A driverless truck's cabinet has two moulded doors, and a fixed strip between them carries lamps and the foot of a scanner pole. With y measured back from the cabinet front and z from the floor, the doors' inner edges lie at x = ±94. Their profile there is upright at y = 2 up to z = 1,150, then leans back 22° and turns into a top that rises 3° to z = 1,428 at y = 385, with outside radii of 50 and 55. Up to z = 607 a bead on the doors stands up to 4 further forward. The floor is at z = 545, with M8 threads at x = ±55, y = 50. Two M22 lamps sit at z = 1,080 and 1,185. The pole's foot bolts through the top into a bracket below, with four M8 screws 45 each way from (0, 205) and a 30 mm cable hole. A sheet keeper, on which the doors seal and latch, is welded to the strip's back from z = 580 to 1,040. Make 60 a year.

The strip has to continue the doors' shape, and over this width that shape is nearly straight across the truck. One flat blank can therefore follow it: 3 mm DC01, laser-cut with all its holes, then formed along lines across its width. The crease and the brow are rolled to the doors' outside radii of 50 and 55 mm, and the foot is bent at 3 mm inside. Only the doors' bead is not followed: the strip runs straight past it, about 4 mm behind.

It is 180 mm wide, which leaves 4 mm to each door's edge so that the doors can swing and vary a little.

The foot turns back along the floor and takes two M8 screws. The lamps have 22.5 mm holes. At the top, the strip is clamped between the pole's foot and the bracket, so the 3 mm sheet is only pressed there and the bracket carries the pole. A powder coat, put on after the keeper is welded, gives it the cabinet's colour.

CAD program (build123d, mm):

```python
"""Centre strip."""

import math
from build123d import *

X, Y, Z = Vector(1, 0, 0), Vector(0, 1, 0), Vector(0, 0, 1)
SIDES = (-1, 1)
CLEAR = {3: 3.4, 4: 4.5, 5: 5.5, 6: 6.6, 8: 9, 10: 11, 12: 13.5, 16: 17.5, 20: 22}
SHEET = 3  # cabinet sheet, and its inside bend radius
DECK_Z = 545
EDGE_R = 55
DOOR_BACK = 385
DOOR_TOP = 1428
DRAFT = 3
CREASE_Z, CREASE_R, FACET_LEAN, FACET_YAW = 1150, 50, 22, 7.5
STRIP_HALF, STRIP_Y, STRIP_FOOT, SIGNAL_Z, STATUS_Z = 90, 2, (55, 50), 1080, 1185
PANEL_HOLE = 22.5
POLE_Y = 205
POLE_SCREW = 45


def cos(degrees):
    return math.cos(math.radians(degrees))


def tan(degrees):
    return math.tan(math.radians(degrees))


def both(points):
    """The points and their mirror images across the centre line."""
    return [(s * p[0], *p[1:]) for s in SIDES for p in points]


def square(x, y=None):
    return [(i * x, j * (y or x)) for i in SIDES for j in SIDES]


def at_z(z, points):
    return [(x, y, z) for x, y in points]


def seats(points, way):
    """A place at each point, its own z along way."""
    return [Plane(origin=p, z_dir=way).location for p in points]


def outline(*corners):
    """A closed sketch through (u, v) corners; a third number rounds the corner."""
    with BuildSketch() as sketch:
        Polygon(*[c[:2] for c in corners], align=None)
        for u, v, radius in [c for c in corners if len(c) == 3]:
            fillet(sketch.vertices().sort_by_distance((u, v, 0))[0], radius)
    return sketch.sketch


def bent(line, thickness, radius):
    """Section of a bent sheet: one face follows the line and the metal lies left of it. A third number is that bend's inside radius."""
    points = [Vector(p[0], p[1]) for p in line]
    lefts = [Z.cross((b - a).normalized()) for a, b in zip(points, points[1:])]
    near, far = [], []
    for p, given, before, after in zip(points, line, [lefts[0], *lefts], [*lefts, lefts[-1]]):
        q = p + (before + after) * (thickness / (1 + before.dot(after)))
        turn, r = before.cross(after).Z, given[2] if len(given) == 3 else radius
        near.append((p.X, p.Y, r + thickness * (turn > 0)) if abs(turn) > 1e-9 else (p.X, p.Y))
        far.append((q.X, q.Y, r + thickness * (turn < 0)) if abs(turn) > 1e-9 else (q.X, q.Y))
    return outline(*near, *reversed(far))


def along_x(sketch, x0, x1, mode=Mode.ADD):
    """Extrudes a sketch in (y, z)."""
    extrude(Plane.YZ.offset(x0) * sketch, x1 - x0, dir=X, mode=mode)


def bosses(points, way, d, length, mode=Mode.ADD):
    with Locations(*seats(points, way)):
        Cylinder(d / 2, length, align=(Align.CENTER, Align.CENTER, Align.MIN), mode=mode)


def holes(points, way, d, depth):
    bosses(points, way, d, depth, Mode.SUBTRACT)


STRIP_LEAN = tan(FACET_LEAN) / cos(FACET_YAW)


def on_strip(z):
    """A place on the centre strip, above its crease."""
    return Plane(origin=(0, STRIP_Y + (z - CREASE_Z) * STRIP_LEAN, z), x_dir=X, z_dir=(0, -1, STRIP_LEAN)).location


def on_top(y):
    """A place on the sloping top, on the centre line."""
    return Pos(0, y, DOOR_TOP - (DOOR_BACK - y) * tan(DRAFT)) * Rot(X=DRAFT)


def pierce(places, d, depth):
    with Locations(*places):
        Cylinder(d / 2, 2 * depth, mode=Mode.SUBTRACT)


POLE_SCREWS = [on_top(POLE_Y) * Pos(*at) for at in square(POLE_SCREW)]
POLE_LEAD_D = 30

brow_y = (STRIP_Y + STRIP_LEAN * (DOOR_TOP - DOOR_BACK * tan(DRAFT) - CREASE_Z)) / (1 - STRIP_LEAN * tan(DRAFT))
line = [(DOOR_BACK, DOOR_TOP), (brow_y, DOOR_TOP - (DOOR_BACK - brow_y) * tan(DRAFT), EDGE_R - SHEET), (STRIP_Y, CREASE_Z, CREASE_R - SHEET), (STRIP_Y, DECK_Z), (STRIP_FOOT[1] + 18, DECK_Z)]
with BuildPart() as strip:
    along_x(bent(line, SHEET, SHEET), -STRIP_HALF, STRIP_HALF)
    holes(at_z(DECK_Z, both([STRIP_FOOT])), Z, CLEAR[8], SHEET)
    holes([(0, STRIP_Y, SIGNAL_Z)], Y, PANEL_HOLE, SHEET)
    pierce([on_strip(STATUS_Z)], PANEL_HOLE, SHEET)
    pierce(POLE_SCREWS, CLEAR[8], SHEET)
    pierce([on_top(POLE_Y)], POLE_LEAD_D, SHEET)

result = strip.part
```
